The motor drive board in a sealed wrist joint has to lose its heat to the aluminium housing. Please design the piece that leads it there; aim for a rise below 10 K per watt.

Origin: board centre, on its upper face.

- Housing: a ledge 2.1 mm above the board, from Ø63 to Ø73.4, with 1.3 mm of depth under the rim. Ten Ø6 screw bores on Ø63 notch it: at 90° and 270° to x, and every 45° from 22.5°. A foam cap gasket presses on top.
- Cap screws: four M2.5 on Ø68, at 45° to x.
- Transistors: 1.05 mm high, under a soft pad 7 × 28 × 1.5 mm, centred at x = −13.5, long side along y.
- Cables: Ø1.4 mm, flat on the board; a rubber pad 10 × 22 × 1 mm at the centre must be pressed down on them.
- Connectors, up to 3.1 mm high; their plugs slide out along the board, then lift. Those on the +x side must unplug with the piece in place; the others are plugged in before it goes on. They take: up to 11.7 wide along +y and −y from 12 mm outward; everything beyond x = 11; 7 wide from x = 9.5; 8 wide beyond x = −20.

Quantity: 1,500 a year.

Heat has to travel sideways from the transistors to the ledge, and only 1.3 mm of depth is free. A flat disc of 5052-H32, Ø73 and 1 mm thick, fits that depth and conducts well. Laser cutting makes the whole outline without a tool.

The disc keeps a full rim, 5 mm wide, on the ledge; at the ledge's ten notches 2 mm of it bear. The cap screws pass through it in Ø2.9 holes, but press it down only through the foam gasket. So the rim is bedded in heat-conducting sealant, which also keeps water from creeping in under the disc. Inside the rim, metal stays where it works: over the transistor pad and over the cable pad.

The rest opens for the connectors. There are two windows 13 mm wide along y from 11 mm outward, one 11 mm wide beyond x = −19, and a large one beyond x = 10.2 with a 9 mm notch for the nearest socket. Corners are rounded to 1 mm. With the rim in sealant I estimate about 6 K/W, still to be tested.

CAD program (build123d, mm):

```python
"""Small heat plate; z = 0 is its underside, 2.1 above the board."""

from dataclasses import dataclass
from build123d import *

CLEAR = {2.5: 2.9, 3: 3.4, 4: 4.5, 5: 5.5, 6: 6.6, 8: 9}
GASKET_SEAT = 0.3
CAP_SCREW_IN = 4
PLATE_T = 3
WAVE_HUB = 6
TIE_IN = 5
HIGH_LAND = 6
SPRING_H = 1
CABLE_WAY = 10
SEAT_STEP = 0.2
TUBE_SEAL_W = 2
SPACER = 2
READER_T = 1
HEAT_PLATE_T = 1
PLUG_WINDOW = 13
FOUR = (45, 135, 225, 315)


@dataclass(eq=False)
class Size:
    """One of the two sizes of joint module."""
    name: str
    r: float  # barrel and branch
    length: float
    branch_z: float
    branch_x: float
    pilot: float  # output flange, and its recess in the next link
    cone_screws: int
    seal_track: float
    flange_bore: float
    bolt: float  # flange to hub
    bolt_pcd: float
    bolt_places: int  # one of them is taken by the dowel
    roller_bore: float
    roller_od: float
    clamp_screw: float
    hub_top: float
    tube_od: float
    gear: int
    cup_length: float
    cup_boss: float
    cup_boss_t: float
    cup_pcd: float
    cup_screw: float
    cup_screws: int
    cup_turn: float  # sets them between the output screws
    spline_od: float  # the stator has the same diameter
    spline_w: float
    spline_pcd: float
    spline_screws: int
    carrier_top: float
    tie_length: float
    stack: float
    winding: float
    stator_bore: float
    rotor_bore: float
    shaft: float
    bearing: str
    bearing_od: float
    bearing_w: float
    clip_t: float  # DIN 471
    clip_groove: float
    seal_od: float
    seal_w: float
    spring_t: float
    standoff: float
    standoff_r: float
    brake_od: float
    lock_angle: float

    def __post_init__(s):
        s.gear_bore, s.bay = 2 * s.r - 6, 2 * s.r - 13
        s.tie_r, s.rebate = s.bay / 2, 2 * s.r - 2.6
        s.entry_bore, s.land_z = s.gear_bore + 1, s.carrier_top - HIGH_LAND
        s.pilot_wall = s.bolt + 4
        s.pilot_r = (s.pilot - s.pilot_wall) / 2
        s.tube_id, s.cup_bore, s.mouth = s.tube_od - 3, s.tube_od + 2, s.tube_od + 8
        s.tube_ground, s.tube_seat, s.shaft_seat = s.tube_od - SEAT_STEP, s.tube_od - 1, s.shaft - 1.2
        s.pitch_d = 2.54 * s.gear
        s.spline_z = s.hub_top + s.cup_length
        s.wave_top = s.spline_z + s.spline_w - 0.3
        s.wave_z = s.spline_z - WAVE_HUB
        s.clip_z, s.shaft_z = s.wave_z - s.clip_t - 0.1, s.wave_z - s.clip_t - TUBE_SEAL_W - 0.5
        s.plate_top = s.carrier_top + PLATE_T
        s.seal_z = s.carrier_top - 3
        s.front_z = s.seal_z + s.seal_w + 1.6
        s.stop_z, s.snap_z = s.front_z - s.clip_t - 0.05, s.front_z + s.bearing_w
        s.snap_top = s.snap_z + s.clip_t + 0.1
        s.boss_top = s.snap_top + 1.2
        s.stack_z = s.plate_top + 0.5 + s.winding
        s.stack_top = s.stack_z + s.stack
        s.web_z = s.stack_top + s.winding + 0.5
        s.board_z, s.heat_z = s.length - 5, s.length - GASKET_SEAT - HEAT_PLATE_T
        s.reader_z = s.board_z - SPACER - READER_T
        s.floor = s.reader_z - s.standoff
        s.rear_z = s.floor - SPRING_H - s.bearing_w
        s.brake_top, s.shaft_top, s.track_z, s.tube_top = s.reader_z - 5, s.reader_z - 3.5, s.reader_z - 1.5, s.reader_z + 2
        s.disc_z, s.ring_z, s.nut_z = s.brake_top - 3.5, s.shaft_top + 0.6, s.track_z + 1
        s.tie_seat = s.carrier_top + s.tie_length - TIE_IN
        s.port_x = s.bay / 2 - CABLE_WAY / 2 - 0.5
        s.board_r, s.bridge_x, s.clamp_pad = s.bay / 2 - 1, -s.tube_od / 2 - 8.5, s.tube_od + 12
        s.bolt_angles = [180 + 360 * k / s.bolt_places for k in range(1, s.bolt_places)]
        s.cone_angles = [360 * (k + 0.5) / s.cone_screws for k in range(s.cone_screws)]
        s.cup_angles = [s.cup_turn + 360 * k / s.cup_screws for k in range(s.cup_screws)]


SMALL = Size("Small", r=38, length=95, branch_z=53, branch_x=49,
             pilot=52, cone_screws=4, seal_track=40, flange_bore=23, bolt=3, bolt_pcd=29, bolt_places=10,
             roller_bore=35, roller_od=60, clamp_screw=2.5, hub_top=20, tube_od=10,
             gear=14, cup_length=18.5, cup_boss=24, cup_boss_t=2.4, cup_pcd=18, cup_screw=4, cup_screws=6, cup_turn=0,
             spline_od=50, spline_w=6, spline_pcd=44, spline_screws=8, carrier_top=48, tie_length=30,
             stack=8, winding=4, stator_bore=35, rotor_bore=26, shaft=15, bearing="ball bearing 6702, 15 x 21 x 4", bearing_od=21, bearing_w=4,
             clip_t=1, clip_groove=13.4, seal_od=21, seal_w=3, spring_t=0.25, standoff=14, standoff_r=26, brake_od=40, lock_angle=180)
FLIP = Rot(180, 0, 0)


def circle_of(r, angles, z=0, down=False):
    """Places on a bolt circle, looking up or down."""
    return [Rot(0, 0, a) * Pos(r, 0, z) * (FLIP if down else Pos()) for a in angles]


s = SMALL

with BuildSketch() as windows:  # the sockets and their plugs stand in these
    with Locations(*circle_of(s.clamp_pad / 2, (90, 270))):
        Rectangle(s.r, PLUG_WINDOW, align=(Align.MIN, Align.CENTER))
    with Locations((s.tube_od / 2 + 5.2, 0)):
        Rectangle(s.r, 2 * s.r, align=(Align.MIN, Align.CENTER))
        Rectangle(5, 9)
    with Locations((-s.board_r, 0)):
        Rectangle(23, 11)
    Circle(s.bay / 2, mode=Mode.INTERSECT)
    fillet(windows.vertices(), 1)
with BuildPart() as piece:
    with BuildSketch():
        Circle(s.rebate / 2 - 0.2)
        add(windows.sketch, mode=Mode.SUBTRACT)
        with Locations(*circle_of(s.r - CAP_SCREW_IN, FOUR)):
            Circle(CLEAR[2.5] / 2, mode=Mode.SUBTRACT)
    extrude(amount=HEAT_PLATE_T)

result = piece.part
```
